In a 10 A breaker that must clear 3,000 A, this piece is the fixed side of the phase contact and leads the arc away from it. Take the middle of the silver tip's back as datum: the tip, 2.6 mm high and 3 mm wide, is welded on here and faces forwards, and a coil's 1.2 mm copper lead crosses 6.3 mm behind, its underside 3.1 mm above, to be welded too. Seven arc plates stand below, from 4.5 to 13.5 mm down, the rearmost ending 1.4 mm behind the datum; the arc must reach them and have a conductor behind the last one. The supply terminal begins 9.9 mm behind the datum. Quantity: 100,000 a year.

Contact, coil joint and arc runner are one strip, so the arc meets no joint on its way down. Copper, 0.8 x 7.5 mm, gives 6 mm², or 1.7 A/mm² at 10 A. It is blanked and bent three times in a stamping tool.

The upper leg turns back under the coil's lead and offers it a flat weld face. The upright pad has 3.2 mm of flat between its bends, enough for the 2.6 mm tip.

Below the tip the strip slopes back at 45 degrees and then runs straight down behind the plates, as far as they reach. It stands 0.9 mm behind the last plate. Current comes down the pad and leaves up the moving arm, and this U pushes the arc downwards, along the runner and into the plates.

All bends have 0.8 mm inside radius, equal to the thickness, which soft copper takes without cracking.

CAD program (CadQuery, mm):

```python
"""Phase contact.

X runs backwards, Y up and Z to the right, seen from the front. The middle of the
tip's back is at (23.3, -6.1, 1.6): the tip sits 1.6 mm right of the strip's middle.
"""

import math

import cadquery as cq

STRIP_R = 0.8
RUNNER, RUNNER_T, RUNNER_W = [(31, -3.4), (23.7, -3.4), (23.7, -8.3), (26, -10.6), (26, -19.6)], 0.8, 7.5

half = RUNNER_T / 2
miter = half * math.tan(math.radians(22.5))  # at the two 45 degree bends

# From the centre line to the left side of the strip; the right side is opposite
offsets = [(0, half), (-half, half), (-half, -miter), (-half, -miter), (-half, 0)]
left = [(x + dx, y + dy) for (x, y), (dx, dy) in zip(RUNNER, offsets)]
right = [(x - dx, y - dy) for (x, y), (dx, dy) in zip(RUNNER, offsets)]

strip = cq.Workplane("XY").polyline(left + right[::-1]).close().extrude(RUNNER_W / 2, both=True)

# Inside and outside of each bend
bends = [(right[1], left[1]), (right[2], left[2]), (left[3], right[3])]
for inside, outside in bends:
    for (x, y), radius in ((inside, STRIP_R), (outside, STRIP_R + RUNNER_T)):
        strip = (
            strip.edges("|Z")
            .edges(cq.selectors.NearestToPointSelector((x, y, 0)))
            .fillet(radius)
        )

result = strip
```
